Operators look through this pane into the lower part of a parts feeder. It fills a hinged door and also carries half of the door's lock. Sizes are from the door frame's outer lower left corner, seen from outside.

- **Frame:** 497 mm wide and 427 mm high, of aluminium profile 25 mm wide. The slot all round its inside is 6.5 mm wide at the mouth and narrows to 6 mm at a depth of 7.9 mm.
- **Lock's tongue:** on a block behind the pane, held by two M4 screws 421 mm across, at heights of 187 and 225 mm.
- **Auxiliary release:** a 3 mm hexagon key must reach the lock behind, 459 mm across and 206 mm up, with the door shut.
- **Load:** the lock holds against 1,000 N if someone pulls at the shut door.
- **Surroundings:** dry hall, 10 to 40 °C, wiped with a cloth.
- **Number:** 60 a year.

The pane must be clear, yet take a hard pull through two small screws near its edge. Acrylic or glass could crack at such holes; polycarbonate is tough, so I rout the pane from clear 6 mm PC sheet. At this number no mould would pay.

Six millimetres fits the slot's 6.5 mm mouth without a seal. The pane measures 459 x 389 mm, so each edge enters the frame by 6 mm and still has 1.9 mm to grow. Over 30 degrees PC grows by 459 x 30 x 0.000065 = 0.9 mm.

The M4 screws pass through 5.5 mm holes. At 1,000 N each head, 7.6 mm across, presses 500 N on 21.6 mm², or 23 MPa, which PC bears. How far the pane bends under that pull is to be tested.

An 8 mm hole beside the frame admits the release key.

The model, in CadQuery:

```python
"""Door pane, seen from outside, with x to the right and y up. The door frame's outer lower left corner is at x = -235, y = 815."""

import cadquery as cq

PROFILE = 25
DOOR_LEFT = -235
DOOR_RIGHT = 262
DOOR_LOW = 815
DOOR_HIGH = 1242
DOOR_Z = (DOOR_LOW + DOOR_HIGH) / 2
PANE_T = 6
PANE_IN = 6
CATCH_X = 186
CATCH_Z = 1021
CATCH_PITCH = 38
DOOR_SWITCH_X = 224
RELEASE_HOLE = 8  # for the key that works the lock's auxiliary release
CLEAR = {4: 4.5, 5: 5.5, 6: 6.6, 8: 9, 10: 11, 12: 13.5, 16: 17.5, 20: 22}

less = 2 * (PROFILE - PANE_IN)
pane = (
    cq.Workplane("XY", origin=((DOOR_LEFT + DOOR_RIGHT) / 2, DOOR_Z, 0))
    .box(DOOR_RIGHT - DOOR_LEFT - less, DOOR_HIGH - DOOR_LOW - less, PANE_T)
    .edges("|Z")
    .fillet(3)
    .faces(">Z")
    .workplane(origin=(0, 0, 0))
    .pushPoints([(CATCH_X, CATCH_Z + s * CATCH_PITCH / 2) for s in (-1, 1)])
    .hole(CLEAR[5])
    .pushPoints([(DOOR_SWITCH_X, CATCH_Z)])
    .hole(RELEASE_HOLE)
)

result = pane
```
